This piece closes each end of a grating leaf and passes the load of its bars to the frame.

Datum: the middle of the leaf's width, on the frame's ledge. The leaf's side bars have their inner faces 120.5 mm to each side. The rim is 27 mm up. Fifteen bearing bars, 20 mm deep and flush with the rim, butt against one face at 15 mm pitch, centred.

In the load test one end carries 5 kN. At the hinge end, the top edge also lands on a fixed strip, 224.6 mm long, with 4.4 kN when the open leaf is pushed. Behind that end lies a channel that collects water and silt, and it must drain past this piece into the pit. Both ends should take the same part. 4,000 a year, outdoors.

A flat on edge suits all of this: 5 mm S355 plate, 241 mm long to fit between the side bars and 27 mm deep, so that it stands on the ledge and ends flush with the rim.

Water needs a way under it. Each lower corner has a drain 24 mm long and 5 mm high with a rounded end, which is why the band is laser-cut and not just sawn. The drains sit at the ends, so the middle 193 mm still stands on the ledge, and the test load gives 5000/(193 x 5) = 5 MPa. Above the drains 22 mm of depth is left to carry the outermost bars.

The top edge stays straight, so it meets the strip along its whole length. The drains are symmetrical, so one part serves both ends. The band is welded in and galvanized with the leaf.

The model, in OpenSCAD:

```openscad
// End band. Stands on the ledge, and carries the ends of the bearing bars.
//
// Origin at the band's centre, 13.5 mm above the ledge.

$fn = 96;

SIZE = 520;
HEIGHT = 30;
SHEET = 3;
GAP = 4;  // beside and in front of each leaf
DEPTH = HEIGHT - SHEET;
FLAT_T = 5;  // side bars and end bands
DRAIN_W = 24;  // under each end of a band: the hinge channel drains through it into the pit
DRAIN_H = 5;
HALF = SIZE / 2;
INSIDE = HALF - SHEET;
LEAF_W = INSIDE - 1.5 * GAP;
BAND_L = LEAF_W - 2 * FLAT_T;

module drains() {
    for (end = [-1, 1])
        translate([end * BAND_L / 2, 0, -DEPTH / 2])
            rotate([90, 0, 0])
                linear_extrude(height = 2 * FLAT_T, center = true)
                    hull()
                        for (side = [-1, 1])
                            translate([side * (DRAIN_W - DRAIN_H), 0])
                                circle(r = DRAIN_H);
}

module band() {
    difference() {
        cube([BAND_L, FLAT_T, DEPTH], center = true);
        drains();
    }
}

band();
```
